Please design the skin of a carriage seat's cushion. The pad under it is foam on an 18 mm plywood board, 398 x 1198 mm and 160 mm high together, with 49 mm corner radii in plan and a 44 mm radius round the top edge. The cushion lies on a flat deck and is screwed on from below, at 110 mm each way from the middle across and 450 mm each way along, so the board must be bare there. People climb on it in outdoor shoes and slide across it, and it gets sun and showers. It should look like an old coachman's seat. We make 3 a year.

Leather 1 mm thick gives the look, and it stretches over the rounded top edge and corners, so there is no seam for shoes to catch. At 3 a year it is formed by hand: the pad stands on a block, the leather is pulled down over it, tucked at the corners and turned under the board.

The turned edge reaches 25 mm in from the outside. That gives about 24 mm of plywood to glue and staple to, and leaves an opening of 350 x 1150 mm, well clear of the four screws. With the tucks trimmed, only one thickness lies under the rim, so the cushion sits flat on the deck. The finished size is 400 x 1200 x 162 mm. Leather outdoors needs regular dressing, and a cover in long rain; that is the price of the look.

The part in CadQuery (millimetres):

```python
"""Cushion cover. Stretched over foam and board, tucked at the corners and turned under."""

import cadquery as cq

PLY = 18
CUSHION_W = 400
CUSHION_L = 1200
CUSHION_H = 162
CUSHION_R = 45
CUSHION_CORNER = 50
COVER_T, COVER_LAP = 1, 25
PAD_SIZE = (CUSHION_W - 2 * COVER_T, CUSHION_L - 2 * COVER_T, CUSHION_CORNER - COVER_T)
FOAM_H, FOAM_R = CUSHION_H - 2 * COVER_T - PLY, CUSHION_R - COVER_T


def rounded_block(width, length, corner, height):
    return (
        cq.Workplane("XY")
        .box(width, length, height, centered=(True, True, False))
        .edges("|Z")
        .fillet(corner)
    )


def pillow(width, length, corner, height, radius):
    return rounded_block(width, length, corner, height).faces(">Z").edges().fillet(radius)


def cushion_pad():
    return pillow(*PAD_SIZE, FOAM_H + PLY, FOAM_R).translate((0, 0, COVER_T))


opening = rounded_block(
    CUSHION_W - 2 * COVER_LAP, CUSHION_L - 2 * COVER_LAP, CUSHION_CORNER - COVER_LAP, COVER_T
)

cover = (
    pillow(CUSHION_W, CUSHION_L, CUSHION_CORNER, CUSHION_H, CUSHION_R)
    .cut(cushion_pad())
    .cut(opening)
)

result = cover
```
